A benchtop pipetting instrument stands on this part. It ties a sliding stage to the column behind it. Datum: top face, under the nozzle array's centre; y runs to the rear.

- Load: 1,000 N down at the datum, returned by the column. Slope at the stage: under 0.5 mrad.
- Four rail carriages, 28.9 × 20 mm, at x ±45, y ±22; M3 threads 3 deep, 10 × 15 apart. Carriage and rail stack 10 high; the slide plate runs 7 above the datum.
- Column plates at x ±73 to ±81, from y 59.5; M4 threads at y 70, 104, 182. The left one has 4 mm dowels, 5 proud, at y 87 and 160.
- Feet, M4, 14 high: x ±104, y −52 and 202.
- Stop block: M3 at x ±9. Sensor: M3 at y 51. A plunger at the datum is adjusted from below.
- Brake screws removed downwards at (±20.8, 106) and (0, 70).
- Reagent spills must drain.
- The column holds mains parts; the base is earthed through the column plates that stand on it.
- 200 a year.

Stiffness decides the section. With 1,000 N acting 70 mm in front of the column's first screws, a plate 280 wide and 10 thick slopes by 1.5 mrad. A pad underneath, 178 wide and 8 thick, brings this to about 0.4 mrad. It runs only from y 7 to 137, where most of the bending is, and stays 6 mm off the bench.

I mill the piece from 20 mm 6061 plate, top first, then cut the underside down round the pad. It is anodised against reagents, but the faces under both column plates are masked bare: the coat insulates, and the base gets its earth there.

The carriages sit in pockets 3 mm deep, which turns their 10 mm stack into the 7 mm wanted. Each pocket has a 3.5 mm drain beyond both ends of its carriage.

Carriage and column screws enter from below in counterbores, so the top stays clear. One dowel enters a round hole and the other a slot along y, so their spacing needs no close tolerance. Three 7 mm holes let the brake screws out and drain the column's floor.

The model, in build123d:

```python
"""Base."""

import math
from functools import cache
from types import SimpleNamespace as Sizes
from build123d import *

def grid(xs, ys):
    return [(x, y) for x in xs for y in ys]


def row(count, pitch):
    return [(k - (count - 1) / 2) * pitch for k in range(count)]


def pair(offset):
    return [-offset, offset]


THREAD = {
    3: Sizes(pitch=0.5, core=2.5, clear=3.4, depth=8, bore=6.5, cap=5.5, button=5.7, sunk=6.72, key=2.5),
    4: Sizes(pitch=0.7, core=3.3, clear=4.5, depth=10, bore=8, cap=7, button=7.6, sunk=8.96, key=3),
    5: Sizes(pitch=0.8, core=4.2, clear=5.5, depth=13, bore=9.5, cap=8.5, button=9.5, sunk=11.2, key=4),
    6: Sizes(pitch=1, core=5, clear=6.6, depth=15, bore=11, cap=10, button=10.5, sunk=13.44, key=5),
}
POINT = 1 / math.tan(math.radians(59))  # length of a drill's point over its radius
LEAD_IN, FIT = 0.3, 0.02  # chamfer of seats; a dowel's hole is reamed so much under (pressed) or over (slip)
DOWEL_D = 4
DOWEL_IN = 7
SINK, SERVICE_HOLE = 0.2, 7  # a cap head lies so far under its face; a hole that passes an M3 head
BASE_W, BASE_FRONT, BASE_T, BASE_R, BASE_EDGE = 280, -70, 10, 10, 2
BASE_D = 290
FOOT_INSET, BASE_THREAD = 18, 6.5
FEET = grid(pair(104), (BASE_FRONT + FOOT_INSET, BASE_FRONT + BASE_D - FOOT_INSET))
PAD_W, PAD_FRONT, PAD_REAR, PAD_T = 178, 7, 137, 8  # the base is thicker from the stage to the column, so that seating the tips doesn't tilt the deck
STAGE_RAIL = Sizes(name="miniature 9", length=270, w=9, h=6.5, waist=7.4, pitch=20, holes=14, sink=3.5, height=10, gap=2, block_w=20, block_l=28.9, steel=18.9, bx=10, by=15, deep=3)
STAGE_RAIL_YS, STAGE_BLOCK_XS, BLOCK_POCKET, BLOCK_POCKET_L, BLOCK_POCKET_R = pair(22), pair(45), 3, 38, 4.5
STAGE_BLOCKS = grid(STAGE_BLOCK_XS, STAGE_RAIL_YS)
STAGE_BLOCK_SCREWS = [(x + u, y + v) for x, y in STAGE_BLOCKS for u, v in grid(row(2, STAGE_RAIL.bx), row(2, STAGE_RAIL.by))]
DRAIN_D, DRAINS = 3.5, [(x + u, y) for x, y in STAGE_BLOCKS for u in pair(16.5)]  # at both ends of each carriage's seat
STOP_SCREWS = grid(pair(9), [0])
STAGE_SWITCH_SCREW = (0, 51)
SIDE_X = 73
SIDE_T = 8
SIDE_SCREW_YS, SIDE_DOWEL_YS, DOWEL_SLOT = (70, 104, 182), (87, 160), 8  # only the left side is dowelled, into a hole and a slot
SIDE_SCREWS, SIDE_DOWELS = grid(pair(SIDE_X + SIDE_T / 2), SIDE_SCREW_YS), grid([-SIDE_X - SIDE_T / 2], SIDE_DOWEL_YS)
M4_SINK = 4 + SINK
LIFT_Y = 94
BRAKE = Sizes(d=56, length=31.5, circle=48, flange=2.5, disc=5, disc_d=38, armature=3, hub=14, hub_l=10)
BRAKE_SCREWS = [(BRAKE.circle / 2 * math.cos(math.radians(a)), BRAKE.circle / 2 * math.sin(math.radians(a))) for a in (30, 150, 270)]
WAY_PLAY = 0.5
DOWN = (0, 0, -1)
RIGHT = (1, 0, 0)
REAR = (0, 1, 0)
CUT = Mode.SUBTRACT


def facing(normal, point, across=None):
    """A place whose z axis is the outward normal of a face."""
    return Location(Plane(origin=point, z_dir=normal, x_dir=across or (REAR if normal[0] else RIGHT)))


def on(normal, level, points, shift=(0, 0)):
    """Places on the face at level along its normal's axis; points are in the other two axes."""
    axis = [abs(n) for n in normal].index(1)
    spots = [[u + shift[0], v + shift[1]] for u, v in points]
    return [facing(normal, (*spot[:axis], level, *spot[axis:])) for spot in spots]


@cache
def turned(*profile):
    """A solid of revolution about z through (radius, z)."""
    with BuildPart() as body:
        with BuildSketch(Plane.XZ):
            Polygon(*profile, align=None)
        revolve(axis=Axis.Z)
    return body.part


def hole(*steps, lead_in=0, point=False):
    """A hole from z = 0 downward, as (diameter, depth) from its mouth."""
    first, profile, above = steps[0][0] / 2, [], lead_in
    for d, depth in steps:
        profile += [(d / 2, -above), (d / 2, -depth)]
        above = depth
    mouth = [(first + lead_in, 0)] if lead_in else []
    return turned((0, 0), *mouth, *profile, (0, -above - point * POINT * steps[-1][0] / 2))


def tapped(d, depth=None, run_out=3):
    depth = depth or THREAD[d].depth
    return hole((d, depth), (THREAD[d].core, depth + run_out * THREAD[d].pitch), point=True)


def counterbored(d, through, sink):
    return hole((THREAD[d].bore, sink), (THREAD[d].clear, through))


def reamed(d, depth):
    return hole((d, depth), (round(d - 0.2, 1), depth + 1), lead_in=LEAD_IN, point=True)


def rim(part, end):
    """The edges round the first (0) or last (-1) face along z."""
    return part.faces().sort_by(Axis.Z)[end].outer_wire().edges()


thick = BASE_T + PAD_T
with BuildPart() as base:
    with BuildSketch():
        with Locations((0, BASE_FRONT + BASE_D / 2)):
            RectangleRounded(BASE_W, BASE_D, BASE_R)
    extrude(amount=-BASE_T)
    fillet(rim(base, -1), BASE_EDGE)
    with Locations((0, PAD_FRONT, -BASE_T)):
        Box(PAD_W, PAD_REAR - PAD_FRONT, PAD_T, align=(Align.CENTER, Align.MIN, Align.MAX))
    with BuildSketch():
        with Locations(*STAGE_BLOCKS):
            RectangleRounded(BLOCK_POCKET_L, STAGE_RAIL.block_w + WAY_PLAY, BLOCK_POCKET_R)
    extrude(amount=-BLOCK_POCKET, mode=CUT)
    with Locations(*DRAINS):
        Hole(DRAIN_D / 2)
    with Locations(*on(DOWN, -thick, STAGE_BLOCK_SCREWS)):
        add(counterbored(3, thick, thick - BLOCK_POCKET - STAGE_RAIL.sink), mode=CUT)
    with Locations(*on(DOWN, -thick, SIDE_SCREWS)):
        add(counterbored(4, thick, PAD_T + M4_SINK), mode=CUT)
    with Locations(*on(DOWN, -BASE_T, FEET)):
        add(tapped(4, BASE_THREAD, 2), mode=CUT)
    with Locations(SIDE_DOWELS[0]):
        add(reamed(DOWEL_D + FIT, DOWEL_IN), mode=CUT)
    with BuildSketch():
        with Locations(SIDE_DOWELS[1]):
            SlotOverall(DOWEL_SLOT, DOWEL_D + FIT, 90)
    extrude(amount=-DOWEL_IN, mode=CUT)
    with Locations(*STOP_SCREWS):
        Hole(3 / 2)
    with Locations(STAGE_SWITCH_SCREW):
        add(tapped(3), mode=CUT)
    Hole(THREAD[4].clear / 2)  # the stage's plunger is set from below
    with Locations(*[(x, LIFT_Y + y) for x, y in BRAKE_SCREWS]):  # the brake's screws come out from below, and the column's floor drains
        Hole(SERVICE_HOLE / 2)

result = base.part
```
